We need the strap that runs from the front of a shoulder harness, under the right arm, to a link on the wearer's back. On the way it turns about 170° round her ribs.

Interfaces are given in the flat, from the button stud on the chest at (0, 0), with x down the chest and y toward her left. The stud is held by an M2.5 screw and has a 9 mm foot on each face. The back link takes two 2.9 mm posts with 8 mm heads at (125, −153) and (133, −167) mm. Where the strap leaves the stud it should lie within 30° of the x direction, because a 25 mm shoulder strap runs along x on top of it there.

It can see a 50 N pull end to end. It lies close under a moving arm, against clothing or skin. Ten a year.

It has to be soft under the arm yet hold a screw and two posts, so it is 2 mm leather, laser-cut flat and curved over a form that follows the ribs.

A straight strip from stud to link would leave the shoulder strap at about 51°. So the outline starts at about 27° to that strap and then bends by a further 34° in the flat, with large radii of 120 and 145 mm on its two edges. The width stays at 24 to 25 mm, matching the strap above.

All three holes are 3 mm. The two at the back lie in line along the strap, so any section loses only one hole: 50 / (21 × 2) = 1.2 MPa at full pull. The bend costs more: there the straight line from stud to link runs 19 mm inside the strap's middle, so a full pull also bends the strap in its own plane, which adds 50 × 19 / (2 × 24² / 6) = 4.9 MPa at the inner edge. With 50 / (24 × 2) = 1.0 MPa of plain pull that edge bears about 6 MPa, and strap leather takes 15 MPa or more. The outer edge may pucker. About 10 mm of leather remains beyond the end holes, which clears the stud's foot and the post heads and resists tearing out. The corners have 9 mm radii, so none digs in.

The model, in CadQuery:

```python
"""Right underarm strap.
The origin is not the stud but a point about 58 mm further up the chest: in the flat, the stud's hole lies at x = 57.9, y = -1.9. z = 0 is the flesh side there."""

from math import acos, atan2, cos, degrees, radians, sin
import cadquery as cq

HIDE = 2
PUNCH = 3
STUD_FOOT = 1
BACK_LAND = (-25, 88, 470, 180, -5)
SHOULDER_LANDS = [BACK_LAND, (-80, 53, 581, -176, 38), (-121, -17, 573, -17, 31), (-139, -35, 484, -7, -7), (-156, 10, 340, -88, -11)]
SHOULDER_RADII = [100, 42, 80, 32]
ADJUST_FIRST, ADJUST_STEP, ADJUST_SET = (32, -1), (26, -1.3), 1
ARMPIT_LAND, ARMPIT_RADII = (-140, 44, 385, -128, -3), [8, 70]
ARMPIT_DROP = HIDE + STUD_FOOT  # the foot of the button stud lies between the two straps
ARMPIT_STRAP = [(50, 10, 9), (41, -12, 9), (108, -46, 120), (185, -185, 9), (207, -173, 9), (126, -28, 145)]
ARMPIT_RIVETS = ((183, -155), (191, -169))


def facing(bearing, rise=0):
    """A direction: bearing from the wearer's front toward her left, rise above the horizontal."""
    b, r = radians(bearing), radians(rise)
    return cq.Vector(sin(b) * cos(r), -cos(b) * cos(r), sin(r))


# The base land, on the chest: x runs down the shoulder strap, z toward the grain
above, here, below = SHOULDER_LANDS[2:]
normal = facing(*here[3:])
run = cq.Vector(below[:3]) - cq.Vector(above[:3])
CHEST = cq.Plane(cq.Vector(here[:3]) - normal * ARMPIT_DROP, run - normal * run.dot(normal), normal)


def land(x, y, z, bearing, rise, drop=0):
    """A flat land, as a point of its flesh side and the point 1 mm above it, seen from the base land."""
    out = facing(bearing, rise)
    foot = cq.Vector(x, y, z) - out * drop
    return CHEST.toLocalCoords(foot), CHEST.toLocalCoords(foot + out)


def seen(place, point):
    """A point in the coordinates of a place."""
    return cq.Vector((place.inverse * cq.Location(point)).toTuple()[0])


def strip(first, last):
    """The room between two lines across the way of a roll."""
    return cq.Workplane().box(last - first, 1000, 10, centered=(False, True, True)).translate((first, 0, 0))


def curled(piece, radius, angle):
    """The solid of a part of the pattern that lies in one roll. The roll starts at x = 0 and turns down toward +x."""
    rate = 1 / (radius + HIDE / 2)
    steps = [k / 10 for k in range(11)]
    sides = []
    for edge in piece.faces("<Z").val().outerWire().Edges():
        points = edge.positions(steps)
        # neighbouring edges share their corners
        points[0], points[-1] = sorted((v.Center() for v in edge.Vertices()), key=lambda v: (v - points[0]).Length)
        sides.append((edge.geomType() == "LINE" and abs(points[0].x - points[-1].x) < 1e-5, points))

    def cast(reach):
        def thrown(p):
            turn = rate * p.x
            far = reach / cos(turn - angle / 2)
            return cq.Vector(far * sin(turn), p.y, far * cos(turn) - radius)

        edges = []
        for square, points in sides:
            ends = [thrown(p) for p in points]
            edges.append(cq.Edge.makeLine(ends[0], ends[-1]) if square else cq.Edge.makeSpline(ends, parameters=steps))
        return cq.Wire.assembleEdges(edges)

    tube = cq.Workplane("XZ", origin=(0, 300, -radius)).circle(radius + HIDE).circle(radius).extrude(600)
    wedge = cq.Solid.makeLoft([cast(0.6 * radius), cast(radius + HIDE + 1)], True)
    return tube.intersect(cq.Workplane(obj=wedge)).solids().val()


# The flat pattern
flat = cq.Workplane().polyline([corner[:2] for corner in ARMPIT_STRAP]).close().extrude(HIDE)
for x, y, radius in ARMPIT_STRAP:
    flat = flat.edges(cq.selectors.NearestToPointSelector((x, y, HIDE / 2))).fillet(radius)
flat = flat.cut(cq.Workplane().pushPoints(ARMPIT_RIVETS).circle(PUNCH / 2).extrude(HIDE))

# Lands joined by rolls; a radius is to the flesh side
lands = [land(*SHOULDER_LANDS[4], ARMPIT_DROP), land(*ARMPIT_LAND), land(*BACK_LAND)]
radii = [SHOULDER_RADII[3] - ARMPIT_DROP, *ARMPIT_RADII]
place, rest, parts, hubs = cq.Location(), flat, [], []
for there, radius in zip(lands, radii):
    foot, head = [seen(place, point) for point in there]
    normal = head - foot
    angle = acos(normal.z)
    length = angle * (radius + HIDE / 2)
    start = (foot.dot(normal) + radius * (normal.z - 1)) / sin(angle)
    way = atan2(normal.y, normal.x)

    # x along the way of the roll, from its start
    roll = cq.Location((start * cos(way), start * sin(way), 0), (0, 0, 1), degrees(way))
    place = place * roll
    rest = cq.Workplane(obj=rest.val().moved(roll.inverse))
    parts.append(rest.intersect(strip(-500, 0)).solids().val().moved(place))
    parts.append(curled(rest.intersect(strip(0, length)), radius, angle).moved(place))
    rest = rest.intersect(strip(length, 500))

    hub = place * cq.Location((0, 0, -radius))
    hubs.append(hub)
    place = hub * cq.Location((0, 0, 0), (0, 1, 0), degrees(angle)) * cq.Location((-length, 0, radius))
parts.append(rest.solids().val().moved(place))

piece = cq.Workplane(obj=parts[0].fuse(*parts[1:], glue=True, tol=1e-4).clean())

# The stud's hole, punched square to the leather under its hole in the shoulder strap
adjust = [first + ADJUST_SET * step for first, step in zip(ADJUST_FIRST, ADJUST_STEP)]
stud = seen(hubs[0], cq.Vector(adjust[0], adjust[1], 0))
turn = degrees(stud.x / (SHOULDER_RADII[3] + HIDE / 2))
punch = cq.Workplane(origin=(0, stud.y, radii[0] - 1)).circle(PUNCH / 2).extrude(HIDE + 2)
punch = punch.val().moved(hubs[0] * cq.Location((0, 0, 0), (0, 1, 0), turn))

result = piece.cut(cq.Workplane(obj=punch))
```
